Design the bracket that hangs a rocking arm under the frame of a 160 kg indoor robot. We need 600 a year.

Datum: the frame plate's underside, and the middle of the pivot.
- Pivot: a 12 mm ground shoulder screw, crosswise, 24 mm below the plate. It must sit square in both supports.
- Between the supports turns a sleeve 66.7 mm long over its bush flanges. Shims of 0.5 to 2.5 mm fill each side, with 0.3 mm of play.
- The arm is an 8 mm plate, from 17 to 25 mm outboard of the middle. It comes within 8 mm of the frame plate and swings 5 degrees down and 6 up.
- Behind the pivot axis 28 mm is free.
- Load at rest: 850 N up on the outer support, 400 N down on the inner one. Allow three times that for bumps.
- The bracket must come off from below.

The pivot needs two supports in line and a flat face to the frame, so I bend one U from 4 mm S235. The inside gap is 70 mm: 66.7 for the sleeve, 0.3 of play and 1.5 mm of shims a side, in the middle of their range. The shims absorb the error of the bends.

Bending would also throw the two pivot holes out of line. They are therefore drilled and reamed to 12 mm together, after the bends. At three times the load the outer bore bears 2,550/(12 x 4) = 53 MPa.

The U is 50 mm long, 25 each side of the axis, inside the 28 mm allowed. The legs end 14 mm below the pivot's middle, with rounded corners, which leaves 8 mm of metal below the bore.

Four M6 screws go up through the web. Centred on the pivot, their 10 mm heads would touch the arm; the pattern is moved 5 mm inboard, and clears it by 5 mm.

CAD program (FreeCAD, mm):

```python
"""Clevis. z runs up from the floor and x outboard from the robot's middle: the frame plate's underside is at z = BASE_Z, the middle of the pivot at x = CLEVIS_X, y = 0, z = PIVOT_Z."""

import FreeCAD as App
import Part
from FreeCAD import Vector

SIDES = (1, -1)
CLEAR = {3: 3.4, 4: 4.5, 5: 5.5, 6: 6.6}  # ISO 273, medium


def grid(dx, dy, x=0, y=0):
    """The corners of a rectangle about (x, y)."""
    return [(x + a * dx / 2, y + b * dy / 2) for a in SIDES for b in SIDES]


BASE_Z = 128
PIVOT_Z = 104
CLEVIS_X, CLEVIS_GAP, CLEVIS_T, CLEVIS_WIDTH, CLEVIS_NOSE, CLEVIS_HOLES, CLEVIS_HOLES_X = 127, 70, 4, 50, 14, (24, 34), 122
PIN_D = 12

inner, outer, top, end = CLEVIS_X - CLEVIS_GAP / 2, CLEVIS_X + CLEVIS_GAP / 2, BASE_Z - CLEVIS_T, PIVOT_Z - CLEVIS_NOSE


def block(x1, x2, z, radius):
    """A block from the clevis's open end up to z, its two upper edges along y rounded."""
    box = Part.makeBox(x2 - x1, CLEVIS_WIDTH, z - end, Vector(x1, -CLEVIS_WIDTH / 2, end))
    edges = [e for e in box.Edges
             if abs(e.CenterOfMass.z - z) < 0.01 and abs(e.CenterOfMass.y) < 0.01]
    return box.makeFillet(radius, edges)


# The bent sheet, with an inside radius of CLEVIS_T
clevis = block(inner - CLEVIS_T, outer + CLEVIS_T, BASE_Z, 2 * CLEVIS_T).cut(block(inner, outer, top, CLEVIS_T))

# Round the lower corners of both legs
corners = [e for e in clevis.Edges
           if abs(e.CenterOfMass.z - end) < 0.01 and abs(abs(e.CenterOfMass.y) - CLEVIS_WIDTH / 2) < 0.01]
clevis = clevis.makeFillet(CLEVIS_NOSE, corners)

# Screw holes and pivot hole
holes = [Part.makeCylinder(CLEAR[6] / 2, 200, Vector(x, y, 0)) for x, y in grid(*CLEVIS_HOLES, CLEVIS_HOLES_X)]
pin = Part.makeCylinder(PIN_D / 2, 2 * CLEVIS_GAP, Vector(CLEVIS_X - CLEVIS_GAP, 0, PIVOT_Z), Vector(1, 0, 0))
clevis = clevis.cut(holes + [pin])

result = clevis
Part.show(result)
```
